A floor-standing sign is shipped flat: a tall aluminium upright and a steel foot, put together on site. The part to design stays on the foot and holds the upright.

Heights are from the floor, widths from the sign's middle.
- Foot: steel plate, 4 mm thick, lying on the floor, with a slot of 60.3 x 4.3 mm through it at the middle. Nothing may stand out below it.
- Upright: 6 mm plate, 295 mm wide, standing on the foot directly behind this part, with 6.6 mm holes at ±90 mm, 72 mm up. M6 screws come from behind, with 18 mm washers and dome nuts on this part's face.
- A push that just tips the sign over, forwards or backwards, puts about 13 N m on the joint at the foot; up to there nothing may bend.
- The face is in view of readers and within reach of their shoes. It must not stand out beside the upright.
- Need: 100 a year, for indoor use.

The foot is steel, so a steel tongue can be welded to it, and the joint to the aluminium upright is left to two screws. I cut it by laser from 4 mm S235, tumble it, weld it on and powder coat both pieces together.

It is 285 mm wide, 5 mm inside the upright's edge at each side, and 115 mm high. The upright thus has a broad face to lean on and can't twist. The upper corners have a 20 mm radius, since shoes pass there.

A 60 mm tab at the lower edge drops into the foot's slot and places the tongue for welding. It is 3 mm long, so it ends 1 mm above the floor. Even if the tab's section alone took the tipping moment, the stress would be 13,000 / (60 x 4² / 6) = 81 MPa.

The two 6.6 mm holes are 180 mm apart and 68 mm above the foot, in line with the upright's, with ample room for the washers.

CAD program (OpenSCAD, mm):

```openscad
// Sign tongue, drawn lying flat: y is its height, from the foot's top, 4 mm above the floor.

$fn = 96;

CLEAR_M6 = 6.6;  // ISO 273, medium
SIGN_FOOT_T = 4;
SIGN_FOOT_R = 20;
SIGN_SCREWS = 180;
SIGN_SCREW_Z = 72;
TONGUE_W = 285;
TONGUE_H = 115;
TONGUE_TAB = 60;
eps = 0.01;

module blank() {
    // the plate, its top corners rounded
    hull() {
        translate([-TONGUE_W / 2, 0])
            square([TONGUE_W, TONGUE_H - SIGN_FOOT_R]);
        for (x = [-1, 1])
            translate([x * (TONGUE_W / 2 - SIGN_FOOT_R), TONGUE_H - SIGN_FOOT_R])
                circle(SIGN_FOOT_R);
    }
    // the tab that goes into the foot
    translate([-TONGUE_TAB / 2, -(SIGN_FOOT_T - 1)])
        square([TONGUE_TAB, SIGN_FOOT_T - 1 + eps]);
}

module tongue() {
    linear_extrude(SIGN_FOOT_T)
        difference() {
            blank();
            for (x = [-1, 1])
                translate([x * SIGN_SCREWS / 2, SIGN_SCREW_Z - SIGN_FOOT_T])
                    circle(d = CLEAR_M6);
        }
}

tongue();
```
